A caster's plate and fork are held together on one vertical pivot, which is fixed to the plate for good. The stack, from the bottom (mm):

- 0 to 0.91: a loose steel washer, hole 6.1. It must not fall off.
- 1.21 to 2.12: the fork, hole 6.2, which turns freely and keeps 0.3 of play.
- 4.25 to 5.16: the fixed plate, hole 4.1. Loose balls run between it and the fork.

Under the stack a 24 mm roller swings round; its axis is 12.4 below zero and 13.5 to the side. Above the plate there is ample room.

The roller's offset pulls down on the pivot with about 3.5 N, up to 5 mm off its axis. Closing the joint must not squeeze out the fork's play. 40,000 a year, greased, indoors.

Strength is no issue: 3.5 N, 5 mm off the axis, puts about 3 MPa in a 4 mm tail. What matters is that the play survives the closing, so I use a shouldered rivet. The 6 mm shank is 4.25 long and the plate sits on its shoulder. The 4 mm tail passes through and is peened over to a head 6 across and 1.1 high. The peening force goes into the shoulder and leaves the fork free.

The lower head is 8.4 by 1.4, wide enough to carry the washer and still over 2 mm from the roller.

It is cold-headed from wire in C10C, a soft steel that upsets and peens without cracking. Heading makes the stepped shape without turning away metal. Zinc plating protects it.

The model, in OpenSCAD:

```openscad
// King rivet. As set: the plate is clamped on its shoulder, and the fork turns on the shank below.

$fn = 96;

DECK_Z = 44;
STANDOFF_L = 8;
STEEL_T = 0.91;
PLATE_Z = DECK_Z - STANDOFF_L - STEEL_T;  // underside of its flange
FORK_Z = 27.5;
BALL_D = 3;
RACE_BEND = BALL_D / 2 + 0.1 + STEEL_T / 2;  // radius of the grooves at mid-thickness
FORK_FLANK = 20;
PLATE_FLANK = 30;
GROOVE_W = 1.1;
FORK_GROOVE = GROOVE_W * tan(FORK_FLANK) - RACE_BEND * (1 / cos(FORK_FLANK) - 1);
BALL_Z = FORK_Z - FORK_GROOVE + BALL_D / 2;
RIDGE = BALL_Z + BALL_D / 2 + STEEL_T / 2 + RACE_BEND * (1 / cos(PLATE_FLANK) - 1) - PLATE_Z;
RIDGE_FLANKS = [1.6, 2.9];  // inward and outward
PLATE_CENTRE = RIDGE - RIDGE_FLANKS[0] * tan(PLATE_FLANK);
CASTER_PLAY = 0.3;  // along the swivel, and on each side of the roller
CUP_Z = FORK_Z - 2 * STEEL_T - CASTER_PLAY;
KING_D = 6;
KING_TAIL_D = 4;
KING_HEAD = [8.4, 1.4];  // diameter, height
KING_PEEN = [6, 1.1];
KING_SHOULDER = PLATE_Z + PLATE_CENTRE - STEEL_T / 2 - CUP_Z;
HEAD_EDGE = 0.5;
PEEN_EDGE = 0.9;

// Points of a quarter circle, counterclockwise from angle start
function quarter(centre, r, start, steps = 24) =
    [for (i = [0 : steps])
        let (a = start + 90 * i / steps)
        centre + r * [cos(a), sin(a)]];

module rivet() {
    peen_z = KING_SHOULDER + STEEL_T;
    top = peen_z + KING_PEEN[1];

    rotate_extrude()
        polygon(concat(
            // head
            [[0, -KING_HEAD[1]]],
            quarter([KING_HEAD[0] / 2 - HEAD_EDGE, HEAD_EDGE - KING_HEAD[1]], HEAD_EDGE, -90),
            [[KING_HEAD[0] / 2, 0]],
            // shank and tail
            [
                [KING_D / 2, 0],
                [KING_D / 2, KING_SHOULDER],
                [KING_TAIL_D / 2, KING_SHOULDER],
                [KING_TAIL_D / 2, peen_z]
            ],
            // peened end
            [[KING_PEEN[0] / 2, peen_z]],
            quarter([KING_PEEN[0] / 2 - PEEN_EDGE, top - PEEN_EDGE], PEEN_EDGE, 0),
            [[0, top]]
        ));
}

rivet();
```
